We need a removable liner that holds one round-bottomed 15 ml tube in a centrifuge rotor and keeps the liquid if the tube breaks. Each rotor takes twelve, so 12,000 a year.

Measure from the middle of the mouth, down the axis. The tube needs a hole between 17.2 and 17.5 mm wide, with a round floor 86 mm down. The seat in the aluminium rotor is 21.4 mm wide down to 31 mm, then 20 mm, and ends in a hemisphere centred 77.3 mm down. The rotor's top face crosses the liner at a slant, 6 mm below the mouth on one side and 21 mm on the other.

At full speed the tube presses with 3.3 kN along the axis and 4.7 kN sideways. Users pull the liner out by hand, wash it and autoclave it at 121 °C. It runs at -20 to 40 °C.

Polypropylene bears the autoclave and ethanol, but yields near 30 MPa, so the seat must do the carrying. Hung from a rim, the shank's 70 mm² of wall would see 3.3 kN / 70 = 47 MPa. The sleeve therefore has no flange and stands on its round end, where the load spreads over 232 mm² at 14 MPa.

The shank is 19.8 mm across and the head 21.2 mm, both 0.1 mm a side from the seat. At 12,000 a year it is moulded. Two side jaws form the outside, so it needs no draft and fits the seat all along. The core tapers from 17.5 to 17.2 mm, all that the tube's hole allows.

The shank's wall is 1.2 to 1.3 mm. A small flat at the closed end takes the gate, so its mark stays clear of the seat. The mouth is stepped to 19.4 mm, with a lead-in for the tube below.

The model, in build123d:

```python
"""Sleeve. Origin: middle of the mouth."""

from math import radians, sin, tan
from build123d import *

TUBE_ANGLE = 35
SAMPLE_R = 103
MOUTH_R = 50
DRAFT = 1
SLEEVE_D, STEP_D, STEP_DEPTH, LEAD_IN = 21.2, 19.4, 3.5, 0.5
TUBE_MOUTH_D, TUBE_FOOT_D = 17.5, 17.2  # standard hole for round 17 x 100 and 16 x 100 tubes
SHANK_D, SLEEVE_HEAD_L, GATE_FLAT = 19.8, 30, 0.2  # a thinner shank, moulded between side jaws without draft so that it fills its seat; a flat takes the gate
SIN = sin(radians(TUBE_ANGLE))
SLOPE = tan(radians(DRAFT))
TUBE_FOOT_Z = -(SAMPLE_R - TUBE_FOOT_D / 2 - MOUTH_R) / SIN  # centre of the sleeve's round floor
SLEEVE_L = SHANK_D / 2 - GATE_FLAT - TUBE_FOOT_Z


def stepped(head_d, head_l, d, centre):
    """The section of a head, a slope of 45 degrees and a shank with a round end; it runs down from z = 0."""
    with BuildSketch(Plane.XZ) as sketch:
        with BuildLine():
            end = CenterArc((0, centre), d / 2, 0, -90)
            Polyline(end @ 1, (0, 0), (head_d / 2, 0), (head_d / 2, -head_l), (d / 2, -head_l - (head_d - d) / 2), end @ 0)
        make_face()
    return sketch.sketch


def sleeve_outside():
    return stepped(SLEEVE_D, SLEEVE_HEAD_L, SHANK_D, TUBE_FOOT_Z).split(Plane.XY.offset(-SLEEVE_L))


def sleeve_inside():
    with BuildSketch(Plane.XZ) as sketch:
        with BuildLine():
            floor = CenterArc((0, TUBE_FOOT_Z), TUBE_FOOT_D / 2, 0, -90)
            Polyline(floor @ 1, (0, 0), (STEP_D / 2, 0), (STEP_D / 2 - STEP_DEPTH * SLOPE, -STEP_DEPTH),
                     (TUBE_MOUTH_D / 2 + LEAD_IN / 2, -STEP_DEPTH), (TUBE_MOUTH_D / 2, -STEP_DEPTH - LEAD_IN), floor @ 0)
        make_face()
    return sketch.sketch


with BuildPart() as sleeve:
    revolve(sleeve_outside())
    revolve(sleeve_inside(), mode=Mode.SUBTRACT)

result = sleeve.part
```
